Behind the roll motor of a drone's camera gimbal sits a circuit board that must be kept dry; this piece covers it. From the board's motor-side face (z away from the motor, mm), the board covers x = ±22 and y = -21 to 20 and is 1.6 thick, with screw heads and sockets on its far side up to z = 3.3. It stands on spacers before a flat metal tab at z = -6 that is 49 wide and ends at y = -23.3, and the drone's body wall faces it at z = 7.8, which the gimbal must not touch as it floats on soft dampers. A cable plug in a rubber boot enters from the -x side at y = -11.5, in an opening of 14 x 4.8 centred on z = -1.8. It meets rain and air up to 40 °C; 10,000 are made a year.

Depth is scarce: 3.3 mm is taken by parts and the wall stands at 7.8 mm. I put the roof's inside at 3.9 and its outside at 4.9 mm. That clears the screw heads by 0.6 mm and leaves nearly 3 mm for the gimbal to float.

The piece is a plain five-sided box in PC-ABS with 1 mm walls, moulded because the cable opening, the round corners and the smooth rim then come for nothing. It carries no load but its own few grams, so it needs no screws: the rim is bedded in sealant on the metal tab, which also closes the joint to water. The rim stands 1.8 mm outside the board all round and measures 47.6 mm across, so it just stays on the 49 mm tab.

The sides lean in toward the roof for draft, and the roof's edge is bevelled. The cable's opening faces sideways and takes the tool's only slide; the plug's boot fills and seals it.

The model, in FreeCAD:

```python
"""Board cover."""

import FreeCAD as App
import Part
from FreeCAD import Vector

SPACER_L = 6
COVER_TOP = 4.9
COVER_GAP = 1.8
GIMBAL_PLUG = (-11.5, 14)
GIMBAL_BOARD = [(-22, -21), (22, -21), (22, 20), (-22, 20)]


def ring(plan, z=0, r=3, inset=0):
    """The outline at height z, drawn in by inset, with round corners."""
    (x0, y0), (x1, y1) = plan[0], plan[2]
    corners = [(x0 + r, y0 + r, 180), (x1 - r, y0 + r, 270), (x1 - r, y1 - r, 0), (x0 + r, y1 - r, 90)]
    arcs = [Part.makeCircle(r - inset, Vector(x, y, z), Vector(0, 0, 1), start, start + 90) for x, y, start in corners]
    edges = []
    for k, arc in enumerate(arcs):
        following = arcs[(k + 1) % 4]
        edges += [arc, Part.makeLine(arc.valueAt(arc.LastParameter), following.valueAt(following.FirstParameter))]
    return Part.Wire(edges)


def hull(rows, wall=0, r=3):
    """A body through rows of (z, outline, inset, lift). With a wall it is the room inside, each row shifted by lift x wall."""
    return Part.makeLoft([ring(plan, z + lift * wall, r, inset + wall) for z, plan, inset, lift in rows], True, True)


def plug_window(reach=1):
    """In the side of the board's cover, in front of the harness's socket."""
    (middle, width), x = GIMBAL_PLUG, GIMBAL_BOARD[0][0]
    depth = COVER_GAP + reach - 0.1
    window = Part.makeBox(depth, width, 2 * 2.4, Vector(x - COVER_GAP - reach, middle - width / 2, -1.8 - 2.4))
    along_x = [e for e in window.Edges if abs(e.Vertexes[0].X - e.Vertexes[1].X) > depth / 2]
    return window.makeFillet(1, along_x)


rows = [(-SPACER_L, GIMBAL_BOARD, -COVER_GAP, -0.4), (COVER_TOP - 0.8, GIMBAL_BOARD, 0.2 - COVER_GAP, -0.6), (COVER_TOP, GIMBAL_BOARD, 0.9 - COVER_GAP, -1)]
cover = hull(rows, r=2)
cover = cover.cut(hull(rows, 1, r=2)).cut(plug_window())

result = cover
Part.show(result)
```
